Innermost length of a survey drone's removable left wing. Datum: root face and main spar's axis.

- 355 mm long. Chord at the root is 314 mm, 121 of it ahead of the spar; 12% thick.
- The next panel's spigot, 8 mm long, is bonded into the outer end.
- The 25 mm spar runs right through. A 32 mm metal tube surrounds it from 4 to 230 mm out.
- A metal boom rib enters from below at 225 out, with bolts 45 ahead and 115 aft. Rib and tubes carry all boom loads.
- The boom's flat top lies under the wing there, 21.3 below the spar's axis. The motor leads' plugs, 20 x 8 mm, pass between wing and boom.
- In the root face: an 85 mm metal arm, forward from the spar to its own pin, with a 17 x 13 mm window in line with the fuselage's slot; and a 44 x 14 mm connector, 65 aft and 3 down.
- A 10 mm incidence pin: 129 aft, 7.5 down.
- Fuselage slot: 15 wide, 10.7 high, 22 deep, 44 ahead, level with the spar; M4 lock screw from above, 11 inboard.
- Two speed controllers on a 124 x 86 mm plate, flush underneath, centred 120 out and 66 aft.
- Air load 0.9 kPa at 4 g; -10 to 40 °C.
- 24 a year.

With the boom's forces in metal, this panel has to hold the wing's shape and carry air load to the spar. So many pockets in one curved skin would need a costly mould with inserts. Sintered PA12 makes them in one piece at 24 a year.

The skin is 0.9 mm. Blades 0.9 mm thick and 6.5 mm deep hang from the upper skin, which is squeezed in a pull-up and would buckle first. Ribs have windows that save weight and let the powder out.

PA12 grows more than aluminium with heat, so the bores leave 0.2 mm a side for tube and spar to slide. The arm's pocket leaves it free along the span. The boom rib gets a gap, mostly 0.5 mm, for elastic adhesive, and two webs run from its bolt sockets to the root.

A tongue 14 mm wide and 10 mm high enters the fuselage's slot and holds a threaded insert for the lock screw. Its end is chamfered to find the slot.

The model, in build123d:

```python
"""Left root panel.

x runs out to the left wing tip, y aft and z up, from the aircraft's origin: the root face is at x 215.2, and the spar's axis at y 575, z 319.
"""

import math
from bisect import bisect
from collections import namedtuple
from functools import cache
from build123d import *

GLUE, ELASTIC, SLIDE = 0.15, 0.5, 0.2  # bond lines of epoxy and of polyurethane, and the play of metal that slides in a print, a side
WING = [(30, 405, 772, 0.85, 3.1), (55, 407, 773, 0.95, 3), (75, 419, 773, 0.99, 2.6), (95, 437, 770, 1, 1.65), (125, 446, 768, 1, 1.13),
        (165, 450, 768, 1, 1.02), (215, 454, 768, 1, 1), (440, 472, 768, 1, 1), (700, 497, 768, 1, 1), (950, 535, 770, 1, 1), (1150, 586, 775, 1, 1),
        (1280, 649, 781, 1, 1), (1330, 694, 784, 1, 1), (1348, 728, 785, 1, 1), (1355, 760, 785, 1, 1)]
WING_Z, WING_THICK, WING_CAMBER, WING_RISE, EDGE = 305, 0.12, 0.03, 0.03, 1.2  # trailing edge's height; shares of the chord; trailing edge's thickness
WING_WALL = 0.9
WING_ROOT = 215
ROOT_GAP = 0.2
WING_JOINTS = (570, 935, 1300)
WING_SPIGOT = 8
BOOM_X = 440
PYLON_Z = 298
Foil = namedtuple("Foil", "le te z rise camber up down")


def between(rows, at):
    """The row at `at`, on curves that pass through the given rows and never overshoot them."""
    k = min(max(bisect([r[0] for r in rows], at) - 1, 0), len(rows) - 2)
    step = rows[k + 1][0] - rows[k][0]
    t = (at - rows[k][0]) / step

    def slope(j, i):
        sides = [((rows[n + 1][i] - rows[n][i]) / (rows[n + 1][0] - rows[n][0]), rows[n + 1][0] - rows[n][0]) for n in (j - 1, j) if 0 <= n < len(rows) - 1]
        (p, a), (q, b) = sides[0], sides[-1]
        return 3 * (a + b) / ((a + 2 * b) / p + (2 * a + b) / q) if p * q > 0 else 0

    return [(1 + 2 * t) * (1 - t) ** 2 * rows[k][i] + t * t * (3 - 2 * t) * rows[k + 1][i] + step * t * (1 - t) * ((1 - t) * slope(k, i) - t * slope(k + 1, i))
            for i in range(1, len(rows[0]))]


def stations(start, end, count, crowd=1.0):
    """Places from start to end; crowd over 1 sets them closer near the start."""
    return [start + (end - start) * (k / (count - 1)) ** crowd for k in range(count)]


def foil_z(foil, y):
    """Underside and back of a four-digit aerofoil at y."""
    u = min(max((y - foil.le) / (foil.te - foil.le), 0), 1)
    depth = 2.969 * math.sqrt(u) - 1.26 * u - 3.516 * u ** 2 + 2.843 * u ** 3 - 1.036 * u ** 4
    mid = foil.z + foil.rise * (1 - u) + foil.camber * (1 - ((u - 0.4) / (0.4 if u < 0.4 else 0.6)) ** 2)
    return mid - foil.down * depth - EDGE / 2 * u, mid + foil.up * depth + EDGE / 2 * u


def foil_wire(foil, x, wall=0.0):
    """The aerofoil's outline at x, `wall` under its skin; an inner one ends where the two skins meet."""
    end = foil.te
    while wall and foil_z(foil, end)[1] - foil_z(foil, end)[0] < 2 * wall + 1:
        end -= 0.1

    def point(t):
        y = foil.le + (end - foil.le) * t * t
        return Vector(x, y, foil_z(foil, y)[t > 0])

    points = [point(t) + (point(t + 1e-4) - point(t - 1e-4)).cross(Vector(1, 0, 0)).normalized() * wall for t in stations(-1, 1, 21)]
    return Wire([Edge.make_spline(points, parameters=list(range(21))), Edge.make_line(points[-1], points[0])])


def wing_foil(x):
    le, te, up, down = between(WING, x)
    chord = te - le
    return Foil(le, te, WING_Z, WING_RISE * chord, WING_CAMBER * chord, up * WING_THICK * chord / 2, down * WING_THICK * chord / 2)


def blade(foil_at, places, wall=0.0):
    """A smooth body along x through a wing's or tail's aerofoils."""
    return Solid.make_loft([foil_wire(foil_at(x), x, wall) for x in places])


def box(x0, x1, y0, y1, z0, z1):
    return Solid.make_box(abs(x1 - x0), abs(y1 - y0), abs(z1 - z0), Plane((min(x0, x1), min(y0, y1), min(z0, z1))))


def rod(start, end, d):
    way = Vector(end) - Vector(start)
    return Solid.make_cylinder(d / 2, way.length, Plane(start, z_dir=way))


def post(x, y, z0, z1, d):
    return rod((x, y, z0), (x, y, z1), d)


SPAR_Y = 575
SPAR_Z = 319
SPAR = (25, 1)
SPAR_X = (11, 798)
TIP_SPAR_Y, TIP_SPAR_Z, TIP_SPAR, TIP_SPAR_X, SPAR_END_ROOM = 604, 316, (12, 1), (650, 1126), 2
RIB_T, RIB_RIM, WING_RIBS = 1.2, 3.5, (258, 508, 660, 730, 792, 876, 1025, 1120, 1210)
STRINGER_T, STRINGER_H = 0.9, 6.5
STRINGERS = [(497, 215, 509), (530, 434, 793), (557, 215, 935), (593, 215, 1121), (625, 215, 1121), (657, 215, 1121)]
TORQUE_TUBE = (32, 1)
HUB_L = 13
HUB_GAP = 0.1
HUB_D = TORQUE_TUBE[0] - 2 * TORQUE_TUBE[1] - 2 * HUB_GAP
ARM_L = 85
ARM_T = 3
ARM_H = 16
ARM_SINK = 1
ARM_EYE = 14
RIB_WEB = (5.5, 8)
RIB_POST = (11, 10)
HARD_RIB_T = 1.5
CABLE_PORT = (636.5, 322, 7)
RIB_LAND = 40  # round the spar the web lies on a land, which is its fixed point and sets the elastic bond line
PLUG_WAY = (598, 660, 12.5)  # from, to and width of the opening in the boom's seat: the phase plugs pass it on edge
PIN_Y, PIN_Z, PIN_D, PIN_L = 704, 311.5, 10, 56
LOCK_X = 204
LOCK_Y = 531
TONGUE = (21, 14, 314, 324)
TONGUE_LEAD = 1.5
ROOT_PLUG_Y, ROOT_PLUG_Z, ROOT_PLUG = 640, 316, (14, 44, 14)
ROOT_EARS = 56
EAR = (66, 10, 2)
EAR_SINK = 2.8
BOOM_BOLTS = [(530, 331, 50), (690, 316, 35)]
WASHER = (5.3, 10, 1)
COOLER_AT = (335, 641, 304)
COOLER = (124, 86)
COOLER_HOLES = (116, 78)
Surface = namedtuple("Surface", "x0 x1 y z horn travel hinges droop")  # its ends, hinge line, horn's place, degrees each way, hinges' places and their slope aft
AILERON = Surface(765, 1135, 722, 310.5, 850, 20, (780, 862, 985, 1110), 6)
HINGE_GAP = 0.5
END_GAP = 1


def grid(pitch, x=0.0, y=0.0):
    """The four corners of a hole pattern about x, y."""
    return [(x + i * pitch[0] / 2, y + j * pitch[1] / 2) for i in (1, -1) for j in (-1, 1)]


def along_x(x0, x1, y, z, d):
    return rod((x0, y, z), (x1, y, z), d)


def along_y(x, y0, y1, z, d):
    return rod((x, y0, z), (x, y1, z), d)


def prism_x(x0, x1, corners):
    """A (y, z) outline drawn out from x0 to x1."""
    return Solid.extrude(Face(Wire.make_polygon([(x0, y, z) for y, z in corners])), (x1 - x0, 0, 0))


def slot(x, y0, y1, width, z0, z1):
    """An upright slot along y, with round ends."""
    return box(x - width / 2, x + width / 2, y0 + width / 2, y1 - width / 2, z0, z1).fuse(*[post(x, y, z0, z1, width) for y in (y0 + width / 2, y1 - width / 2)])


def windows(foil, x0, x1, spans):
    """Lightening holes through a rib, one for each (from, to) along the chord."""
    holes = []
    for y0, y1 in spans:
        edges = [(y, *foil_z(foil, y)) for y in stations(y0, y1, 3)]
        rim = min(RIB_RIM, min(high - low for _, low, high in edges) / 3.5)
        if y1 - y0 > 14:
            holes.append(prism_x(x0, x1, [(y, low + rim) for y, low, _ in edges] + [(y, high - rim) for y, _, high in edges[::-1]]))
    return holes


def wing_windows(x, x0, x1):
    foil = wing_foil(x)
    spans = [(foil.le + 16, 556 if x < SPAR_X[1] + 10 else 592), (616 if x > TIP_SPAR_X[0] else 594, 694)] if x < TIP_SPAR_X[1] + 10 else [(foil.le + 14, 722)]
    return windows(foil, x0, x1, spans)


def wing_rib(x):
    return box(x, x + RIB_T, 400, 800, 270, 350).cut(*wing_windows(x, x - 1, x + RIB_T + 1))


def root_plug_box(x0, x1, grow, size=ROOT_PLUG[1:]):
    long, high = size
    return box(x0, x1, ROOT_PLUG_Y - long / 2 - grow, ROOT_PLUG_Y + long / 2 + grow, ROOT_PLUG_Z - high / 2 - grow, ROOT_PLUG_Z + high / 2 + grow)


EAR_Y, EAR_SEAT = (ROOT_PLUG_Y - ROOT_EARS / 2, ROOT_PLUG_Y + ROOT_EARS / 2), EAR_SINK + EAR[2]


def root_plug_pocket(face, way, play, seat, hole):
    """The boss behind a root face for half of the connector, and its pocket, the seat of its flange and its screw holes."""
    boss = [root_plug_box(face - way * 5, face + way * (seat + 6), play + 1.5, size) for size in (ROOT_PLUG[1:], EAR[:2])]
    return boss, [root_plug_box(face - way, face + way * 20, play), root_plug_box(face - way, face + way * seat, play, EAR[:2]), *[along_x(face, face + way * 12, y, ROOT_PLUG_Z, hole) for y in EAR_Y]]


def tongue_box(x1, play):
    long, wide, under, top = TONGUE
    return box(WING_ROOT - long - 2 * play, x1, LOCK_Y - wide / 2 - play, LOCK_Y + wide / 2 + play, under - play, top + play * 0.4)


def arm_outline(grow=0.0):
    """An arm's plate, `grow` larger all round: the spar is at the origin and the pin on +x."""
    hub, eye = TORQUE_TUBE[0] / 2 + grow, ARM_EYE / 2 + grow
    sine = (hub - eye) / ARM_L
    x, y = sine, math.sqrt(1 - sine ** 2)
    with BuildSketch() as outline:
        with BuildLine():
            ThreePointArc((hub * x, hub * y), (-hub, 0), (hub * x, -hub * y))
            ThreePointArc((ARM_L + eye * x, -eye * y), (ARM_L + eye, 0), (ARM_L + eye * x, eye * y))
            for side in (1, -1):
                Line((hub * x, side * hub * y), (ARM_L + eye * x, side * eye * y))
        make_face()
    return outline.sketch


def arm_place(x, way):
    """An arm that points forward from the spar, with its face at x and its hub toward `way` along the span."""
    return Plane((x, SPAR_Y, SPAR_Z), x_dir=(0, -1, 0), z_dir=(way, 0, 0)).location


def arm_pocket(face, way):
    """The boss behind a root face for an arm, and the pocket in which the arm slides."""
    def room(grow, past):
        shapes = [Solid.extrude(arm_outline(grow).face().translate((0, 0, -1)), (0, 0, 1 + 2 * ARM_SINK + ARM_T + past)),
                  *[post(x, 0, 1, 2 * ARM_SINK + ARM_H + past, d + 2 * grow) for x, d in ((0, TORQUE_TUBE[0]), (ARM_L, ARM_EYE))]]
        return arm_place(face, way) * shapes[0].fuse(*shapes[1:]).clean()

    return room(SLIDE + 1.4, 1.4), [room(SLIDE, 0), along_x(face, face + way * (ARM_H + 5), SPAR_Y - ARM_L, SPAR_Z, 6)]


def notch(surface, grow=0.0):
    """The room that a surface takes out of its panel."""
    return box(surface.x0 - END_GAP - grow, surface.x1 + END_GAP + grow, surface.y - HINGE_GAP - grow, surface.y + 120, surface.z - 30, surface.z + 30)


def wing_spigot(x):
    return Solid.extrude(Face(foil_wire(wing_foil(x), x + 0.4, WING_WALL + GLUE)), (-WING_SPIGOT - 0.4, 0, 0))


def stringer(y, x0, x1):
    """A blade that hangs from the upper skin along the span."""
    edge = [(x, y - STRINGER_T / 2, foil_z(wing_foil(x), y)[1] - WING_WALL - STRINGER_H) for x in stations(x0, x1, 3)]
    return Solid.extrude(Face(Wire.make_polygon([*edge, (x1, edge[0][1], 350), (x0, edge[0][1], 350)])), (0, STRINGER_T, 0))


def wing_panel(x0, x1, keep=(), cuts=()):
    """A length of the port wing with its ribs, stringers and spar collars; outer ones plug into the one before."""
    ribs = [x for x in WING_RIBS if x0 < x < x1]
    stringers = [stringer(y, max(a, x0), min(b, x1 - WING_SPIGOT - 0.5)) for y, a, b in STRINGERS if a < x1 and b > x0]
    collars = [along_x(x - 3, x + 4, SPAR_Y, SPAR_Z, SPAR[0] + 3) for x in ribs if x < SPAR_X[1]]
    collars += [along_x(x - 3, x + 4, TIP_SPAR_Y, TIP_SPAR_Z, TIP_SPAR[0] + 3) for x in ribs if TIP_SPAR_X[0] < x < TIP_SPAR_X[1]]
    bores = [along_x(start - SPAR_END_ROOM, end + SPAR_END_ROOM, y, z, size[0] + 2 * SLIDE) for (start, end), y, z, size in ((SPAR_X, SPAR_Y, SPAR_Z, SPAR), (TIP_SPAR_X, TIP_SPAR_Y, TIP_SPAR_Z, TIP_SPAR))]
    room = blade(wing_foil, stations(x0 + 2, x1 + 1, 9), WING_WALL).cut(*map(wing_rib, ribs), *stringers, *collars)
    for shape in keep:
        room -= shape
    with BuildPart() as part:
        add(blade(wing_foil, stations(x0, x1, 9)))
        if x0 in WING_JOINTS:
            add(wing_spigot(x0).cut(notch(AILERON, 1.2 + GLUE)))
        add(room, mode=Mode.SUBTRACT)
        if x0 in WING_JOINTS:
            add(wing_windows(x0 + 3, x0 - WING_SPIGOT - 1, x0 + 3), mode=Mode.SUBTRACT)
        add([*bores, *cuts], mode=Mode.SUBTRACT)
    return part.part


def rib_back():
    """(y, z) along the boom rib's upper edge, a bond line under the skin."""
    foil, ends = wing_foil(BOOM_X + RIB_WEB[1]), (BOOM_BOLTS[0][0] - RIB_POST[1] / 2, BOOM_BOLTS[1][0] + RIB_POST[1] / 2)
    return [(y, round(foil_z(foil, y)[1] - WING_WALL - ELASTIC, 1)) for y in stations(*ends, 11)]


def hard_point():
    """What stays of the wing's room at the boom rib (a rib to bond it to, sockets for its posts, two webs from there to the root), and the rib's way in from below."""
    foil, (wide, long), back = wing_foil(BOOM_X), RIB_POST, rib_back()
    inner, outer = BOOM_X + RIB_WEB[0], BOOM_X + RIB_WEB[1] + ELASTIC
    hub, radius = inner - HUB_L - ELASTIC, TORQUE_TUBE[0] / 2 + SLIDE
    holes = [along_x(420, 460, *CABLE_PORT), along_x(420, 460, 712, 311, 7), *windows(foil, 420, 460, [(foil.le + 12, 516)])]
    keep = [box(inner, outer + HARD_RIB_T, 400, 800, 290, 350).cut(*holes), along_x(inner, outer + 6, SPAR_Y, SPAR_Z, SPAR[0] + 5)]
    ends = (back[0][0] - ELASTIC, back[-1][0] + ELASTIC)
    land = box(outer - ELASTIC + GLUE, outer + 1, SPAR_Y - RIB_LAND / 2, SPAR_Y + RIB_LAND / 2, 280, 350)
    cuts = [prism_x(inner - ELASTIC, outer, [(ends[0], 290), (ends[0], back[0][1] + 0.3), *[(y, z + 0.3) for y, z in back[1:-1]], (ends[1], back[-1][1] + 0.3), (ends[1], 290)]) - land,
            along_x(210, inner, SPAR_Y, SPAR_Z, 2 * radius), box(hub, inner, SPAR_Y - HUB_D / 2 - ELASTIC, SPAR_Y + HUB_D / 2 + ELASTIC, 290, SPAR_Z),
            box(inner - PLUG_WAY[2], inner, *PLUG_WAY[:2], 290, 308)]
    for y, seat, _ in BOOM_BOLTS:
        vents = [along_y(x, y - 2, y + 2, sum(foil_z(foil, y)) / 2, 8) for x in (246, 296, 384)]
        sides = (BOOM_X - wide / 2 - ELASTIC, y - long / 2 - ELASTIC, y + long / 2 + ELASTIC)
        keep += [box(sides[0] - RIB_T, outer, sides[1] - RIB_T, sides[2] + RIB_T, 290, 350), box(210, BOOM_X, y - RIB_T / 2, y + RIB_T / 2, 290, 350).cut(*vents)]
        cuts += [box(sides[0], inner, *sides[1:], 290, seat + ELASTIC), post(BOOM_X, y, seat, 346, WASHER[1] + 0.6)]
    return keep, cuts


@cache
def make_left_root_panel():
    root = WING_ROOT + ROOT_GAP
    x, y, z = COOLER_AT
    long, wide = COOLER
    bosses = [post(a, b, 295, z + 7, 6.5) for a, b in grid(COOLER_HOLES, x, y)]
    plug_boss, plug_cuts = root_plug_pocket(root, 1, GLUE, EAR_SEAT, 1.7)
    (arm_boss, arm_cuts), (rib_keep, rib_cuts) = arm_pocket(root, 1), hard_point()
    arch = [(b, foil_z(wing_foil(x), b)[1] - WING_WALL - STRINGER_H + 0.5) for b in stations(BOOM_BOLTS[0][0], BOOM_BOLTS[1][0], 7)]  # half a rib over the controllers
    keep = [arm_boss, along_x(210, 250, PIN_Y, PIN_Z, 14), *plug_boss, box(210, root + 9, LOCK_Y - 9, LOCK_Y + 9, 290, 350),
            box(x - long / 2 - 2, x + long / 2 + 2, y - wide / 2 - 2, y + wide / 2 + 2, 295, z + 1.5), *bosses, *rib_keep,
            prism_x(x, x + RIB_T, [*arch, (arch[-1][0], 350), (arch[0][0], 350)]), *[along_x(a - 3, a + 4, SPAR_Y, SPAR_Z, TORQUE_TUBE[0] + 2.8) for a in (WING_RIBS[0], x)]]
    cuts = [along_x(210, WING_ROOT + PIN_L / 2, PIN_Y, PIN_Z, PIN_D + 0.2), *plug_cuts, *arm_cuts,
            box(x - long / 2 - 0.2, x + long / 2 + 0.2, y - wide / 2 - 0.2, y + wide / 2 + 0.2, 295, z), *[post(a, b, 295, z + 8, 1.7) for a, b in grid(COOLER_HOLES, x, y)],
            box(x - long / 2 + 4, x + long / 2 - 4, y - wide / 2 + 4, y + wide / 2 - 4, 295, z + 2).cut(*bosses)]
    with BuildPart() as tongue:
        add(tongue_box(root + 2 * ARM_SINK + ARM_T + 1, 0))
        chamfer(tongue.faces().sort_by(Axis.X)[0].edges(), TONGUE_LEAD)
    with BuildPart() as part:
        add(wing_panel(root, WING_JOINTS[0], keep, cuts))
        add(tongue.part)
        add(post(LOCK_X, LOCK_Y, 310, 330, 5), mode=Mode.SUBTRACT)
        add(slot(BOOM_X, 477, 722, 21, PYLON_Z, 314) - blade(wing_foil, (425, 455), WING_WALL / 2))  # the boom's seat
        add(rib_cuts, mode=Mode.SUBTRACT)
    return part.part


result = make_left_root_panel()
```
